Twelve of these a year hold the front axle's bearings on the thin side plates of a tracked rescue robot. Each sits on a plate 2 or 4 mm thick with a 52.2 mm hole and four 4.5 mm screw holes at 31 mm radius, 45° off the horizontal. It takes a ball bearing 30 x 47 x 9 mm, whose far face must stand 19 mm from the plate, and on the plate's side a shaft seal 35 x 47 x 7 mm. The inner ring turns and is tight on its shaft. The robot's weight and the belt's pull load it with about 500 N radially, in dust and splashing water.

A 2 mm plate cannot hold a 9 mm bearing, so the housing spreads the load over a 72 mm flange, 6 mm thick. It is turned from 6061. Bearing and seal go in from opposite ends against a common shoulder of 42 mm bore.

The bearing's seat is 47.02 mm: as the inner ring is tight, the outer one may slide and find its place along the shaft. The 54 mm barrel leaves 3.5 mm of wall round it. At 500 N the seat sees only 500 / (47 x 9) = 1.2 MPa.

A 52 mm spigot centres the housing in its plate. It is 1.8 mm long, so it stays inside even the thinnest plate. The flange itself is threaded M4 at four places, and screws from behind the plate need no nuts.

The model, in OpenSCAD:

```openscad
// Bearing housing.

$fn = 192;
eps = 0.01;

LEAD_IN = 0.5;
H7 = 0.02;  // what the seat of an outer ring that slides in is over its size
SLEEVE_BEARING = [30, 47, 9];  // 6906
SEAL = [35, 47, 7];  // DIN 3760
HOUSING_H = 19;
HOUSING_D = 54;
HOUSING_FLANGE = 72;
HOUSING_FLANGE_T = 6;
HOUSING_SPIGOT = 52;
HOUSING_SHOULDER = 42;
SPIGOT_L = 1.8;
HOUSING_SCREWS = [for (a = [45, 135, 225, 315]) 31 * [cos(a), sin(a)]];

// A hole that goes down from the current place.
module bore(d, depth) {
    translate([0, 0, -depth - eps])
        cylinder(d = d, h = depth + 2 * eps);
}

function toward(p, q, distance) = p + distance * (q - p) / norm(q - p);

// The [radius, z] outline of a turned piece from its [diameter, z] or [diameter, z, chamfer] corners.
function corners(section) =
    let (points = [for (s = section) [s[0] / 2, s[1]]], n = len(points))
    [for (k = [0 : n - 1])
        let (p = points[k], before = points[(k + n - 1) % n], after = points[(k + 1) % n])
        each len(section[k]) > 2
            ? [toward(p, before, section[k][2]), toward(p, after, section[k][2])]
            : [p]];

HOUSING_SECTION = [
    [SEAL[1], -SPIGOT_L, LEAD_IN],
    [HOUSING_SPIGOT, -SPIGOT_L, 0.3],
    [HOUSING_SPIGOT, 0],
    [HOUSING_FLANGE, 0, 0.3],
    [HOUSING_FLANGE, HOUSING_FLANGE_T, LEAD_IN],
    [HOUSING_D, HOUSING_FLANGE_T],
    [HOUSING_D, HOUSING_H, LEAD_IN],
    [SLEEVE_BEARING[1] + H7, HOUSING_H, LEAD_IN],
    [SLEEVE_BEARING[1] + H7, HOUSING_H - SLEEVE_BEARING[2]],
    [HOUSING_SHOULDER, HOUSING_H - SLEEVE_BEARING[2]],
    [HOUSING_SHOULDER, SEAL[2]],
    [SEAL[1], SEAL[2]]
];

module bearing_housing() {
    difference() {
        rotate_extrude()
            polygon(corners(HOUSING_SECTION));
        for (p = HOUSING_SCREWS)
            translate([p[0], p[1], HOUSING_FLANGE_T])
                bore(4, HOUSING_FLANGE_T);
    }
}

bearing_housing();
```
